A wafer aligner's spindle runs in two 6804 bearings (20 x 32 x 7 mm), and this part holds both. Heights are from the upper bearing's top face.

The upper bearing, at 0 to −7 mm, locates the spindle. The lower one, at −33 to −40, must slide by its outer ring under a wave spring, 2 mm high when fitted, which pushes it down with 80 N. A spacer 23.5 mm across turns between them.

The part hangs in a frame plate 8 mm thick, whose top is at −6. The plate has a 40 mm bore and four 4.5 mm holes at 25 mm radius, open from below.

A belt pulls the spindle sideways with 32 N at +7.5 mm. Pulley screws turn 1.35 mm above the upper bearing, and a locknut 36 mm across turns from −41 down. The motor's plate comes within 38.5 mm of the axis. Build rate: 300 a year.

Both seats must share one axis, so this is a single turned piece of 6061-T6, anodised. The second seat is bored with the collet on the outside register that was turned with the first.

The upper seat is 31.99 mm, a light press that fixes the spindle. It also bears more than the belt's own pull: 32 x 44 / 33 = 43 N. The lower seat is 32.01 mm, so that the ring can slide, and 9 mm deep for the 7 mm ring and the 2 mm spring. Between them a 29 mm bore leaves shoulders 1.5 mm wide for ring and spring, and clears the spacer by 2.75 mm.

The body is 39.96 mm across to centre in the plate, which leaves a wall of about 4 mm round the bearings. A flange 60 mm across and 6 mm thick rests on the plate and ends level with the upper bearing, under the turning screws. Its four M4 threads take screws from below, as the pulley covers the top.

The part in CadQuery (millimetres):

```python
"""Bearing housing. A 6804 seat at each end; the lower one is deeper by the wave spring.

z = 0 is the lower end, 40 below the upper bearing's top face. FRAME_Z, FRAME_TOP, HOUSING_Z and HOUSING_TOP
count from the machine's underside.
"""

from math import cos, radians, sin
import cadquery as cq


def polar(radius, *angles):
    return [(radius * cos(radians(a)), radius * sin(radians(a))) for a in angles]


PLAY = 0.04
CHAMFER = 0.5
FRAME_Z = 98
FRAME_T = 8
FRAME_TOP = FRAME_Z + FRAME_T
MAIN_BEARING = (20, 32, 7)
PRELOAD_SPRING = (26.5, 31.5, 2)
HOUSING_SEAT = 31.99
SLIDING_SEAT = 32.01
HOUSING_Z, HOUSING_TOP, HOUSING_D, HOUSING_BORE, HOUSING_FLANGE = 72, 112, 40, 29, 60
HOUSING_SCREWS = polar(25, 45, 135, 225, 315)

seat, bore, body, rim = HOUSING_SEAT / 2, HOUSING_BORE / 2, (HOUSING_D - PLAY) / 2, HOUSING_FLANGE / 2
width, height, flange = MAIN_BEARING[2], HOUSING_TOP - HOUSING_Z, FRAME_TOP - HOUSING_Z
sliding, depth = SLIDING_SEAT / 2, width + PRELOAD_SPRING[2]

result = (
    cq.Workplane("XZ")
    .polyline([(sliding, 0), (body, 0), (body, flange), (rim, flange), (rim, height), (seat, height),
               (seat, height - width), (bore, height - width), (bore, depth), (sliding, depth)])
    .close()
    .revolve(360, (0, 0, 0), (0, 1, 0))
    .faces("<Z or >Z").edges().chamfer(CHAMFER)
    .faces(">Z").workplane(origin=(0, 0, 0))
    .pushPoints(HOUSING_SCREWS)
    .hole(4, height - flange)
)
```
